This link joins a SCARA robot's shoulder and elbow drives, 550 mm apart, and encloses the cables. Heights are from the floor.
1. Shoulder output: Ø135, facing up at 323, sixteen M6 on Ø122. Elbow output: Ø110, facing down at 374, sixteen M5 on Ø100.
2. A fixed stop lug stands behind the shoulder at radius 78.5, 13 wide, 20° long, up to 330.5. One hangs ahead of the elbow at radius 65, 12 wide, 20° long, down to 364.5. Each is part of a block screwed to its drive's flange, which is Ø170 up to 302 or Ø142 down to 391; the block's screw heads reach 312 and 382. Allow ±145° of swing; take 25 and 19 kN through a replaceable piece at 147.5°.
3. A 26 × 12 cable bundle enters down the shoulder axis and leaves down the elbow axis. It is clamped between them by hand.
4. A Ø58 post circles the elbow at 158, between 317 and 407, on a duct, 61 wide there and 151 at the elbow, below 310. A fixed post stands 160 to 210 behind the shoulder axis, 58 wide, from 270 up. The shoulder hub has the room from 264 to 396, the elbow hub from 312 to 385.
5. A motor's 21 mm washer must come out along each axis.
6. Tilt at the shoulder: 849 N m.
7. 800 a year, indoors.

The link must be hollow, stiff and open in three places. I sand cast it in A356-T6 round one core whose prints form those openings: the shoulder's mouth, the elbow's mouth and a hatch below.

Beam walls are 6 mm, and the floor round the hatch is 10 mm. The beam narrows toward the elbow and its belly ends in a point, so the circling post and duct get past. Through the hatch a hand reaches a cast rib, 6 × 15 mm, that takes the cable clamp.

Each output sits in a bored pilot, Ø135 or Ø110, against a deck 23 or 21 mm thick with sixteen counterbored holes. An M24 × 1.5 thread on each axis passes the washer and takes a plug.

The lugs run in arc grooves 15 and 14 mm wide. The land between a groove's ends carries a screwed-on steel striker. At the shoulder, 25 kN over 15 × 14.5 mm is 115 MPa, below the casting's 165 MPa yield. Each drive's seat and groove are milled from the same side.

CAD program (build123d, mm):

```python
"""First arm."""

import math
from collections import namedtuple
from functools import cache
from build123d import *

Holes = namedtuple("Holes", "at way d depth kind seat pitch", defaults=("plain", None, None))
UP = (0, 0, 1)
DOWN = (0, 0, -1)
PITCH = {3: 0.5, 4: 0.7, 5: 0.8, 6: 1.0, 8: 1.25, 10: 1.5}
CLEAR = {3: 3.4, 4: 4.5, 5: 5.5, 6: 6.6, 8: 9.0, 10: 11.0}
RUN_OUT = 4  # pitches drilled below a blind thread
LEAD_IN = 0.5
CAP_HEAD = {3: (5.5, 3, 2.5), 4: (7, 4, 3), 5: (8.5, 5, 4), 6: (10, 6, 5)}
ZERO_SLOT, ZERO_DEPTH = 6, 4  # mastering slots, which a gauge's key lines up with the joint at 0
STOCK = 2.5  # on cast faces that are machined
DRAFT, POCKET_DRAFT, BLEND = 1.2, 2, 4  # the blend lies where a hub or a boss grows out of a casting


def polar(r, angle, x=0, y=0):
    return x + r * math.cos(math.radians(angle)), y + r * math.sin(math.radians(angle))


def circle_of(count, pcd, z, first=0, x=0):
    return [(*polar(pcd / 2, first + 360 * k / count, x), z) for k in range(count)]


def both_sides(points, z):
    return [(x, side * y, z) for x, y in points for side in (1, -1)]


def drawn_in(height, angle=DRAFT):
    return height * math.tan(math.radians(angle))


ARM_1 = 550
Frame = namedtuple("Frame", "side corner_d pcd bolt pilot nose flange across tie_pcd stator_d rotor_d overhang back front_bearing rear_bearing "
                            "bearing_z")
Motor = namedtuple("Motor", "frame stack brake shoulder_z tip_z")
LARGE = Frame(side=90, corner_d=118, pcd=100, bolt=6, pilot=70, nose=12, flange=14, across=88, tie_pcd=85, stator_d=76, rotor_d=42, overhang=19,
              back=12, front_bearing=(20, 47, 14), rear_bearing=(12, 32, 10), bearing_z=2)
J1_MOTOR = Motor(LARGE, 80, False, 47, 66)
J2_MOTOR = Motor(LARGE, 60, False, 38, 57)
Stop = namedtuple("Stop", "at r width gap floor")
Gear = namedtuple("Gear", "motor flange_d flange pilot roller_d roller output_d length wave_d bolt pcd output_pcd o_ring output_o_ring stop")
GEAR_1 = Gear(J1_MOTOR, flange_d=170, flange=30, pilot=140, roller_d=133, roller=13, output_d=135, length=51, wave_d=101, bolt=6, pcd=158,
              output_pcd=122, o_ring=143, output_o_ring=108, stop=Stop(at=180, r=78.5, width=15, gap=11, floor=30))
GEAR_2 = Gear(J2_MOTOR, flange_d=142, flange=25, pilot=114, roller_d=111, roller=11, output_d=110, length=42, wave_d=81, bolt=5, pcd=132,
              output_pcd=100, o_ring=118, output_o_ring=86, stop=Stop(at=0, r=65, width=14, gap=8, floor=28))
OUTPUT_SCREWS = 16
ADAPTER_T = 8
STOP_PLAY = 1
STOP_GRIP = 4
LAND_ANGLE = 17.5
STRIKER_BRIDGE = 4
FOOT = 280
BASE_TOP = 264
GEAR_1_Z = BASE_TOP + ADAPTER_T
J1_OUTPUT_Z = GEAR_1_Z + GEAR_1.length
EARTH_THREAD = 6
SADDLE_WIDTH = 12
SADDLE_HOLE_Y = 24
HARNESS_PAD, NOTCH_WIDTH, NOTCH_R = (32, 16, 8), 39, 3
BRIDGE_WIDTH = 9
HUB_1_R, HUB_1_LOW, HUB_1_TOP = 91, 266, 395
HUB_2_R, HUB_2_LOW, HUB_2_TOP = 76.5, 313, 383
ARM_PARTING, ARM_WALL, ARM_EDGE = 336, 6, 8
FLANK_END, FLANK_BLEND = (500, 45), 45  # the flank runs to this point, and blends into the elbow hub
BEAM_TOP = [(0, 392), (220, 382), (440, 378)]
BELLY, CHIN, CHIN_BLEND = 277, 323, 12
PROW_X, PROW_R, PROW_ANGLE = 426, 16, 49  # the belly's point clears the elbow duct at full swing
STUD_AT, STUD_D, STUD_LOW = (407, 26), 13, 272
POCKET_1_D, POCKET_1_TOP, FLOOR_1, MOUTH_1_D = 172, GEAR_1_Z + GEAR_1.flange + GEAR_1.stop.gap, 346, 138
GEAR_2_Z, FLOOR_2, MOUTH_2_D, HUB_WALL = HUB_2_TOP + GEAR_2.stop.gap + GEAR_2.flange, 353, 114, 3
J2_OUTPUT_Z = GEAR_2_Z - GEAR_2.length
GEAR_1_AT, GEAR_2_AT = Pos(0, 0, GEAR_1_Z), Pos(ARM_1, 0, GEAR_2_Z) * Rot(180, 0, 0)
HUB_1_ZERO, HUB_2_ZERO = (-83, -95), (-72, -82)
NOTCH_X = ARM_1 - MOUTH_2_D / 2 - HARNESS_PAD[2]  # the back of the harness pad's notch
HATCH = ((165, 0, 46), (362, 0, 33))  # the underside cover's two end circles
HATCH_T, HATCH_LAP, BELLY_WALL = 3, 14, 10
ARM_BRIDGE_X, ARM_BRIDGE_LOW, ARM_BRIDGE = 185, 312, (6, 15)  # a rib across the beam, over the hatch, takes a harness saddle
HATCH_SCREWS = [(140, 30), (225, 35), (305, 30), (380, 19)]
HATCH_TAPS = Holes(both_sides(HATCH_SCREWS, BELLY + HATCH_T), UP, 4, BELLY_WALL - HATCH_T, "thread")
ARM_SADDLE_TAPS = Holes(both_sides([(ARM_BRIDGE_X, SADDLE_HOLE_Y)], ARM_BRIDGE_LOW), UP, 4, 8, "tap")
OUTPUT_1_HOLES = Holes(circle_of(OUTPUT_SCREWS, GEAR_1.output_pcd, FLOOR_1), DOWN, CLEAR[GEAR_1.bolt], FLOOR_1 - J1_OUTPUT_Z, seat=(11, 9))
OUTPUT_2_HOLES = Holes(circle_of(OUTPUT_SCREWS, GEAR_2.output_pcd, FLOOR_2, 0, ARM_1), UP, CLEAR[GEAR_2.bolt], J2_OUTPUT_Z - FLOOR_2, seat=(9.5, 6))
GREASE_THREAD = (24, 1.5)
GREASE_SEAT = (32, 2)
GREASE_1_TAP = Holes([(0, 0, FLOOR_1)], DOWN, GREASE_THREAD[0], OUTPUT_1_HOLES.depth, "thread", GREASE_SEAT, GREASE_THREAD[1])
GREASE_2_TAP = Holes([(ARM_1, 0, FLOOR_2)], UP, GREASE_THREAD[0], OUTPUT_2_HOLES.depth, "thread", GREASE_SEAT, GREASE_THREAD[1])
ARM_1_EARTH_TAP = Holes([(6, -42, FLOOR_1)], DOWN, EARTH_THREAD, 11, "tap")
ARM_1_CLIP_TAP = Holes([(42, -30, FLOOR_1)], DOWN, 4, 8, "tap")
SEAM = 470


def rounded(points):
    """A face on XY through corners (x, y) or (x, y, radius)."""
    runs = []
    for before, here, after in zip(points[-1:] + points[:-1], points, points[1:] + points[:1]):
        p = Vector(*here[:2])
        if len(here) < 3:
            runs.append([p])
            continue
        a, b = (Vector(*before[:2]) - p).normalized(), (Vector(*after[:2]) - p).normalized()
        half = math.acos(a.dot(b)) / 2
        leg = here[2] / math.tan(half)
        runs.append([p + a * leg, p + (a + b).normalized() * (here[2] / math.sin(half) - here[2]), p + b * leg])
    edges = []
    for run, following in zip(runs, runs[1:] + runs[:1]):
        if len(run) == 3:
            edges.append(Edge.make_three_point_arc(*run))
        edges.append(Edge.make_line(run[-1], following[0]))
    return Face(Wire(edges))


def mirrored(half):
    """The corners of a shape that is symmetric about X, from those of its +y half."""
    return half + [(p[0], -p[1], *p[2:]) for p in half[::-1] if p[1]]


def oblong(x0, x1, y0, y1, radius):
    return rounded([(x0, y0, radius), (x1, y0, radius), (x1, y1, radius), (x0, y1, radius)])


def hull(*discs):
    """The face round discs (x, y, r), listed counter-clockwise."""
    following = discs[1:] + discs[:1]
    ways = [math.degrees(math.atan2(y1 - y0, x1 - x0) - math.acos((r0 - r1) / math.hypot(x1 - x0, y1 - y0)))
            for (x0, y0, r0), (x1, y1, r1) in zip(discs, following)]
    edges = []
    for k, ((x, y, r), (x1, y1, r1)) in enumerate(zip(discs, following)):
        a, b = ways[k - 1], ways[k]
        edges.append(Edge.make_three_point_arc(*(polar(r, t, x, y) for t in (a, a + (b - a) % 360 / 2, b))))
        edges.append(Edge.make_line(polar(r, b, x, y), polar(r1, b, x1, y1)))
    return Face(Wire(edges))


def arc_slot(r, angle, half):
    """A slot along a circle, whose round ends lie so many degrees to both sides of +x."""
    sides = [Edge.make_three_point_arc(*(polar(r + k * half, t) for t in (-angle, 0, angle))) for k in (1, -1)]
    ends = [Edge.make_three_point_arc(*(polar(half, k * (angle + t), *polar(r, k * angle)) for t in (0, 90, 180))) for k in (1, -1)]
    return Face(Wire([sides[0], ends[0], sides[1], ends[1]]))


def prism(face, z0, z1, draft=0):
    """The face raised from z0 to z1; with draft it narrows toward z1."""
    solid = Solid.extrude(Pos(0, 0, z0) * face, (0, 0, z1 - z0))
    if not draft:
        return solid
    sides = [side for side in solid.faces() if abs(side.normal_at().Z) < 0.5]
    return solid.draft(sides, Plane((0, 0, z0), z_dir=(0, 0, z1 - z0)), draft)


def rod(d, z0, z1, x=0, y=0, draft=0):
    if not draft:
        return Solid.make_cylinder(d / 2, abs(z1 - z0), Plane((x, y, min(z0, z1))))
    return Pos(x, y) * turned([(0, z0), (d / 2, z0), (d / 2 - drawn_in(abs(z1 - z0), draft), z1), (0, z1)])


def turned(profile):
    """A body of revolution about Z through corners (r, z) or (r, z, radius)."""
    return Solid.revolve(Plane.XZ * rounded(profile), 360, Axis.Z)


def ring(outside, bore, z0, z1):
    return turned([(bore / 2, z0), (outside / 2, z0), (outside / 2, z1), (bore / 2, z1)])


def seat(d, mouth, floor, x=0):
    """A bore that takes a spigot, with its lead-in."""
    inside = mouth + math.copysign(LEAD_IN, floor - mouth)
    return Pos(x, 0) * turned([(0, mouth), (d / 2 + LEAD_IN, mouth), (d / 2, inside), (d / 2, floor), (0, floor)])


def zero_slot(ends, face, way, x=0):
    """A mastering slot along -x, cut up or down into a face."""
    return prism(hull(*((x + end, 0, ZERO_SLOT / 2) for end in ends)), face, face + way[2] * ZERO_DEPTH)


def drill(*patterns):
    """Cuts patterns of Holes from the part being built."""
    for holes in patterns:
        r, profile = holes.d / 2, [(0, 0)]
        if holes.seat:
            profile += [(holes.seat[0] / 2, 0), (holes.seat[0] / 2, holes.seat[1]), (r, holes.seat[1])]
        else:
            profile += [(r, 0)]
        if holes.kind == "tap":
            core, floor = r - PITCH[holes.d] / 2, holes.depth + RUN_OUT * PITCH[holes.d]
            profile += [(r, holes.depth), (core, holes.depth), (core, floor), (0, floor + drawn_in(core, 20))]
        else:
            profile += [(r, holes.depth), (0, holes.depth)]
        with Locations(*(Plane(mouth, z_dir=holes.way) for mouth in holes.at)):
            add(turned(profile), mode=Mode.SUBTRACT)


def cut(*solids):
    add(list(solids), mode=Mode.SUBTRACT)


def edges_at(shape, z):
    return shape.edges().filter_by(lambda e: all(abs((e @ t).Z - z) < 1e-4 for t in (0, 0.4, 1)))


def rim_of(faces):
    """The edges round a group of faces."""
    edges = [edge for face in faces for edge in face.edges()]
    return [edge for edge in edges if sum(edge.is_same(other) for other in edges) == 1]


def blended(body, boss, radius=BLEND):
    """Two solids as one, with a fillet where they meet."""
    whole = body + boss
    return whole.fillet(radius, new_edges(body, boss, combined=whole))


def beam_outline(wall):
    """The beam at the parting: flanks from the shoulder hub that blend into the elbow hub."""
    r, (x, y) = HUB_1_R - 0.2, FLANK_END
    lean = math.atan2(y, x) + math.acos(r / math.hypot(x, y))
    out, along = Vector(math.cos(lean), math.sin(lean)), Vector(math.sin(lean), -math.cos(lean))
    elbow, reach = Vector(ARM_1, 0), HUB_2_R - 1 + FLANK_BLEND
    off = r + FLANK_BLEND - elbow.dot(out)
    centre = elbow + out * off - along * math.sqrt(reach ** 2 - off ** 2)
    blend = FLANK_BLEND + wall
    start, join, end = out * (r - wall), centre - out * blend, centre + (elbow - centre).normalized() * blend
    half = [Edge.make_line(start, join), Edge.make_three_point_arc(join, centre + ((join + end) / 2 - centre).normalized() * blend, end)]
    other = [edge.mirror(Plane.XZ) for edge in half]
    return Face(Wire([Edge.make_three_point_arc(other[0] @ 0, (wall - r, 0), start), *half,
                      Edge.make_three_point_arc(end, (ARM_1 + HUB_2_R - 1 - wall, 0), other[1] @ 1), *other[::-1]]))


def beam(wall):
    """The beam's outside, or with wall its hollow."""
    belly, chin, r = BELLY + (BELLY_WALL if wall else 0), CHIN + wall, PROW_R - wall
    tip = PROW_X + r / math.sin(math.radians(PROW_ANGLE))
    back = tip - HUB_1_R / math.tan(math.radians(PROW_ANGLE))
    with BuildPart() as relief:
        add(prism(oblong(back + 5, 2 * ARM_1, -FOOT, FOOT, 1), belly - 5, chin))
        cut(prism(rounded(mirrored([(tip, 0, r), (back, HUB_1_R), (0, HUB_1_R)])), chin + 1, belly - 6, DRAFT))
        fillet([e for e in edges_at(relief, chin) if abs(e.center().Y) < HUB_1_R * 0.6 and e.center().X < ARM_1], CHIN_BLEND + wall)
    with BuildPart() as sky:
        with BuildSketch(Plane.XZ):
            with BuildLine():
                crest = ThreePointArc(*((x, z - wall) for x, z in BEAM_TOP))
                Polyline(crest @ 1, (2 * ARM_1, (crest @ 1).Y), (2 * ARM_1, SEAM), (-FOOT, SEAM), (-FOOT, (crest @ 0).Y), crest @ 0)
            make_face()
        extrude(amount=FOOT, both=True)
    with BuildPart() as form:
        add([prism(beam_outline(wall), ARM_PARTING, HUB_1_TOP + 5, DRAFT), prism(beam_outline(wall), ARM_PARTING, belly, DRAFT)])
        cut(sky.part)
        fillet(rim_of([f for f in form.faces() if f.normal_at().Z > 0.9]), ARM_EDGE - wall * 0.7)
        if wall:
            fillet(edges_at(form, belly), 3)
        cut(relief.part)
        if not wall:
            under = [f for f in form.faces() if back < f.center().X and belly < f.center().Z < chin + 1
                     and (f.normal_at().Z < -0.1 or f.normal_at().X > 0.5 and f.center().X < tip)]
            fillet([e for e in rim_of(under) if e.center().Z > belly + 1], ARM_EDGE)
            fillet(edges_at(form, belly), ARM_EDGE - 2)
    return form.part


def hub(r, low, top):
    """A hub with its draft from the parting."""
    return turned([(0, low), (r - drawn_in(ARM_PARTING - low), low), (r, ARM_PARTING), (r - drawn_in(top - ARM_PARTING), top), (0, top)])


@cache
def first_arm_body():
    with BuildPart() as body:
        add(blended(beam(0), Pos(ARM_1, 0) * hub(HUB_2_R, HUB_2_LOW - STOCK, HUB_2_TOP + STOCK)))
        add(hub(HUB_1_R, HUB_1_LOW - STOCK, HUB_1_TOP + STOCK))
        add([rod(STUD_D, BELLY + 2, STUD_LOW, x, y, 8) for x, y, _ in both_sides([STUD_AT], 0)])
        for x, d, mouth, floor in ((0, POCKET_1_D - 3, HUB_1_LOW - STOCK - 1, POCKET_1_TOP - STOCK),
                                   (0, GEAR_1.output_d - 2 * STOCK, POCKET_1_TOP - STOCK - 1, J1_OUTPUT_Z - STOCK),
                                   (ARM_1, GEAR_2.output_d - 2 * STOCK, HUB_2_TOP + STOCK + 1, J2_OUTPUT_Z + STOCK)):
            cut(Pos(x, 0) * turned([(0, mouth), (d / 2, mouth), (d / 2 - drawn_in(abs(floor - mouth), 1.5), floor, 3), (0, floor)]))
    return body.part


@cache
def first_arm_room():
    """The core: the beam's hollow round the saddle's bridge, the harness chambers in both hubs, and their three mouths."""
    (width, height), bar = ARM_BRIDGE, ARM_BRIDGE_LOW + 2
    with BuildPart() as room:
        add(beam(ARM_WALL))
        cut(turned([(0, 0), (HUB_1_R + HUB_WALL, 0), (HUB_1_R + HUB_WALL, FLOOR_1, 6), (0, FLOOR_1)]))
        cut(Pos(ARM_1, 0) * turned([(0, SEAM), (HUB_2_R + HUB_WALL, SEAM), (HUB_2_R + HUB_WALL, FLOOR_2, 6), (0, FLOOR_2)]))
        add(rod(MOUTH_1_D, FLOOR_1 + 10, HUB_1_TOP + STOCK + 1))
        add(rod(MOUTH_2_D, HUB_2_LOW - STOCK - 1, FLOOR_2 - 10, ARM_1))
        add(prism(oblong(NOTCH_X, ARM_1, -NOTCH_WIDTH / 2, NOTCH_WIDTH / 2, NOTCH_R), HUB_2_LOW - STOCK, FLOOR_2 - 10))
        add(prism(hatch_outline(HATCH_LAP), BELLY - 1, BELLY + BELLY_WALL + 1))
        extrude(Plane.XZ * oblong(ARM_BRIDGE_X - width / 2, ARM_BRIDGE_X + width / 2, bar, bar + height, 2), HUB_1_R, both=True, mode=Mode.SUBTRACT)
        cut(prism(arm_saddle_seat(BRIDGE_WIDTH + 0.5), bar + 1.5, ARM_BRIDGE_LOW - STOCK, POCKET_DRAFT))
        cut(*(rod(BRIDGE_WIDTH, bar, bar + height - 3, x, y) for x, y, _ in ARM_SADDLE_TAPS.at))
    return room.part


def arm_saddle_seat(width):
    return hull(*((x, y, width / 2) for x, y, _ in ARM_SADDLE_TAPS.at))


def hatch_outline(inset=0):
    return hull(*((x, y, r - inset) for x, y, r in HATCH))


def stop_at(gear, at):
    """A stop's coordinates: z = 0 on the flange of the reducer that stands at, and +x toward the block."""
    return at * Pos(0, 0, gear.flange) * Rot(0, 0, gear.stop.at)


def land_top(gear):
    """The striker lies on it, and passes over the heads of the block's screws."""
    return STOP_GRIP + CAP_HEAD[gear.bolt][1] + STOP_PLAY + STRIKER_BRIDGE


def stop_groove(gear):
    """The deep part of the groove, in which the block's lug runs."""
    return arc_slot(gear.stop.r, 180 - LAND_ANGLE, gear.stop.width / 2)


def striker_tap(gear, at):
    place = stop_at(gear, at) * Pos(-gear.stop.r, 0, land_top(gear))
    return Holes([tuple(place.position)], tuple(Plane(place).z_dir), gear.bolt, 10, "tap")


@cache
def make_first_arm():
    with BuildPart() as arm:
        add(first_arm_body())
        cut(first_arm_room())
        cut(rod(2 * HUB_1_R + 2, 0, HUB_1_LOW), rod(2 * HUB_1_R + 2, HUB_1_TOP, SEAM))
        cut(rod(2 * HUB_2_R + 2, 0, HUB_2_LOW, ARM_1), rod(2 * HUB_2_R + 2, HUB_2_TOP, SEAM, ARM_1))
        cut(rod(POCKET_1_D, 0, POCKET_1_TOP), seat(GEAR_1.output_d, POCKET_1_TOP, J1_OUTPUT_Z), seat(GEAR_2.output_d, HUB_2_TOP, J2_OUTPUT_Z, ARM_1))
        for gear, at in ((GEAR_1, GEAR_1_AT), (GEAR_2, GEAR_2_AT)):
            _, r, width, gap, floor = gear.stop
            cut(stop_at(gear, at) * ring(2 * r + width, 2 * r - width, gap, land_top(gear)))
            cut(stop_at(gear, at) * prism(stop_groove(gear), land_top(gear), floor))
            drill(striker_tap(gear, at))
        cut(zero_slot(HUB_1_ZERO, HUB_1_LOW, UP), zero_slot(HUB_2_ZERO, HUB_2_TOP, DOWN, ARM_1))
        cut(prism(hatch_outline(), 0, BELLY + HATCH_T), prism(arm_saddle_seat(SADDLE_WIDTH), BELLY, ARM_BRIDGE_LOW))
        drill(OUTPUT_1_HOLES, OUTPUT_2_HOLES, GREASE_1_TAP, GREASE_2_TAP, HATCH_TAPS, ARM_SADDLE_TAPS, ARM_1_EARTH_TAP, ARM_1_CLIP_TAP)
    return arm.part


result = make_first_arm()
```
